- Keeps water and fingers off two contact blades in a cable connector's jaw, and seats the cables. One shape for both jaws; 400,000 a year.
- Datum: bolt axis; x along the cables; depth from the open jaws' midplane.
- Blades: 2 mm thick at x ±9, ends y ±19.8. Middle teeth at depth 10 (main, y +14.5) and 9.3 (tap, y -14.5); edge between them at depth 10. They must pierce the seal only under a cable.
- Seat in the jaw: 25.4 x 42.6 mm, depth 16.5 to 20.5, sides tapered 5°. Round each blade a groove 4 mm wide goes 2.5 deeper.
- Main, to 17.5 mm, enters from the +y side. Tap, to 14.7 mm, enters endways and must be centred.
- A sleeve of 11.6 mm passes through on the bolt axis. In the upper jaw its 11.1 mm end stands at depth 14 and must prop the jaw lightly, then pass.
- A 10 mm wide bar passes between the blades at y -20.
- Outdoors, 90 °C. The skin over the teeth carries oxide-inhibiting contact grease.

- **Material:** EPDM stands weather and 90 °C, and is soft enough for the teeth to pierce. It swells in mineral oil, so the contact grease must have a base that EPDM stands, such as silicone.
- **Fit on the blades:** the slits are 1.6 mm wide for 2 mm blades, so the rubber stretches over them. They open only at the back, and a skin covers the teeth.
- **Glands:** a rib round each blade is 4.2 mm wide in a 4 mm groove, so it is squeezed 0.1 mm a side.
- **Cradles:** both have a 9 mm radius. The tap's has horns on both sides to centre a small cable. The main's outer horn is left off, which leaves 18 mm clear between two facing seals.
- **Window:** it is 12.6 mm wide for the sleeve and open towards the tap, where the bar passes. A link on the main side joins the two halves.
- **Beads:** two beads 9.8 mm apart overlap the sleeve's end by about 0.6 mm each. They prop the jaw, then give way and wipe down the sleeve.

It is moulded in one piece, with blades on the core for the slits.

The model, in CadQuery:

```python
"""Seal."""

from math import sqrt
import cadquery as cq

DRAFT = 0.5
CREASE_R = 1
CABLE_Y = 14.5
TRAY_Z, SEAT_X, SEAT_Y, SEAT_Z, SEAT_TAPER = 16.5, 12.7, 21.3, 20.5, 5  # floor, and the seal's seat in it
ROOF_R = 30.5
SLEEVE_Z = -14
BLADE_X, BLADE_T, BLADE_Y, BLADE_R = 9, 2, 19.8, 0.5
WAIST_Y, WAIST_Z, HUMP_Y, HUMP_Z, BACK_Z = 4, 10, 11, 28.5, 24.5
TEETH, TOOTH_PITCH, TOOTH_H, TOOTH_LAND, BITE_R = 3, 3.4, 4, 0.5, 12
BITES = [(-CABLE_Y, 9.3), (CABLE_Y, 10)]
SEAL_HALF, SEAL_COVER, SEAL_GRIP, LINK_Y = 2.7, 1.5, 0.2, 12
GLAND_T = 1
GLAND_H = 2.2
GLAND_GRIP = 0.1
CRADLE_R, CRADLE_FLARE = 9, 1.2
ENTRY_Z, ENTRY_RAMP = 9, 2.5  # the main's cradle is open to the side, 18 clear
CRADLES = [(-CABLE_Y, 8.7, 6), (CABLE_Y, ENTRY_Z, 7)]  # place, depth and height of the horns
BEAD_X, BEAD_L = 4.9, 16  # two beads rest on the sleeve's end and hold the main side open, then wipe down it


def both_sides(half):
    """An outline that is symmetric about its second axis."""
    return [*half, *[(-u, v) for u, v in reversed(half)]]


def tooth_tips(place, depth):
    """The tips of one group of teeth, on an arc that cradles the cable."""
    offsets = [(k - (TEETH - 1) / 2) * TOOTH_PITCH for k in range(TEETH)]
    return [(place + u, depth - BITE_R + sqrt(BITE_R**2 - u**2)) for u in offsets]


def blade_outline():
    """A blade's corners: a group of teeth for each cable, a deep waist between them, and a humped back.
    The outline is plain, with neither gullets nor barbs."""
    groups, half = [], BLADE_Y - CABLE_Y
    for place, depth in BITES:
        tips = tooth_tips(place, depth)
        root = tips[0][1] + TOOTH_H
        corners = [(place - half, root)]
        for y, z in tips:
            corners += [(y - TOOTH_LAND / 2, z), (y + TOOTH_LAND / 2, z)]
        groups.append([*corners, (place + half, root)])
    back = both_sides([(BLADE_Y, BACK_Z), (HUMP_Y, BACK_Z), (HUMP_Y, HUMP_Z), (WAIST_Y, ROOF_R)])
    waist = [(-WAIST_Y, WAIST_Z), (WAIST_Y, WAIST_Z)]
    return [*groups[0], *waist, *groups[1], *back]


def seal_base(gland_t, gland_h):
    """The seal's base with a gland round each blade."""
    base = (
        cq.Workplane("XY", origin=(0, 0, TRAY_Z))
        .rect(2 * (SEAT_X - CREASE_R), 2 * (SEAT_Y - CREASE_R))
        .offset2D(CREASE_R)
        .extrude(SEAT_Z - TRAY_Z, taper=SEAT_TAPER)
    )
    for x in (-BLADE_X, BLADE_X):
        gland = (
            cq.Workplane("XY", origin=(x, 0, SEAT_Z))
            .rect(BLADE_T, 2 * BLADE_Y)
            .offset2D(gland_t)
            .extrude(gland_h, taper=DRAFT)
        )
        base = base.union(gland)
    return base


def seal_slit():
    """The room for a blade in a seal, open only at its back."""
    half = BLADE_T / 2 - SEAL_GRIP
    outline = cq.Wire.makePolygon([cq.Vector(-half, y, z) for y, z in blade_outline()], close=True)
    # all corners are round but those of the teeth
    corners = [
        v for v in outline.Vertices()
        if v.Center().z > WAIST_Z + 1 or abs(v.Center().y) < WAIST_Y + 1
    ]
    return (
        cq.Workplane("YZ", origin=(-half, 0, 0))
        .add(outline.fillet2D(BLADE_R, corners))
        .toPending()
        .offset2D(-SEAL_GRIP)
        .extrude(2 * half)
    )


# a ridge over each blade, with horns beside each group of teeth; a ramp takes the main's outer horn away
horn_y = 2 * CABLE_Y - SEAT_Y
cover_z = WAIST_Z - SEAL_COVER
far_z, main_z = [horn_z for _, _, horn_z in CRADLES]
ridge = (
    cq.Workplane("YZ", origin=(-SEAL_HALF, 0, 0))
    .polyline([
        (-SEAT_Y, TRAY_Z),
        (-SEAT_Y, far_z),
        (-horn_y, far_z),
        (-horn_y, cover_z),
        (horn_y, cover_z),
        (horn_y, main_z),
        (CABLE_Y, main_z),
        (CABLE_Y, ENTRY_Z),
        (SEAT_Y - ENTRY_RAMP, ENTRY_Z),
        (SEAT_Y, ENTRY_Z + ENTRY_RAMP),
        (SEAT_Y, TRAY_Z),
    ])
    .close()
    .extrude(2 * SEAL_HALF)
)

# cradles that centre the cables, flared so that a cable's end rides over them
rim = both_sides([(SEAL_HALF - CRADLE_FLARE, CRADLE_R), (SEAL_HALF, CRADLE_R + CRADLE_FLARE), (SEAL_HALF, 0)])
for place, depth, _ in CRADLES:
    cradle = (
        cq.Workplane("XY", origin=(0, place, depth - CRADLE_R))
        .polyline(rim)
        .close()
        .revolve(360, (0, 0, 0), (1, 0, 0))
    )
    ridge = ridge.cut(cradle)

seal = seal_base(GLAND_T + GLAND_GRIP, GLAND_H)
for x in (-BLADE_X, BLADE_X):
    seal = seal.union(ridge.translate((x, 0, 0)))

bead_place = (BLADE_X + BEAD_X) / 2
beads = (
    cq.Workplane("XY", origin=(0, 0, TRAY_Z))
    .pushPoints([(-bead_place, 0), (bead_place, 0)])
    .rect(BLADE_X - BEAD_X, BEAD_L)
    .extrude(-TRAY_Z - SLEEVE_Z)
)
seal = seal.union(beads)

# window for the bolt's sleeve
window = (
    cq.Workplane("XY", origin=(0, LINK_Y - SEAT_Y, TRAY_Z))
    .rect(2 * (BLADE_X - SEAL_HALF), 2 * SEAT_Y)
    .extrude(SEAT_Z - TRAY_Z)
)
seal = seal.cut(window)

slit = seal_slit()
for x in (-BLADE_X, BLADE_X):
    seal = seal.cut(slit.translate((x, 0, 0)))

result = seal
```
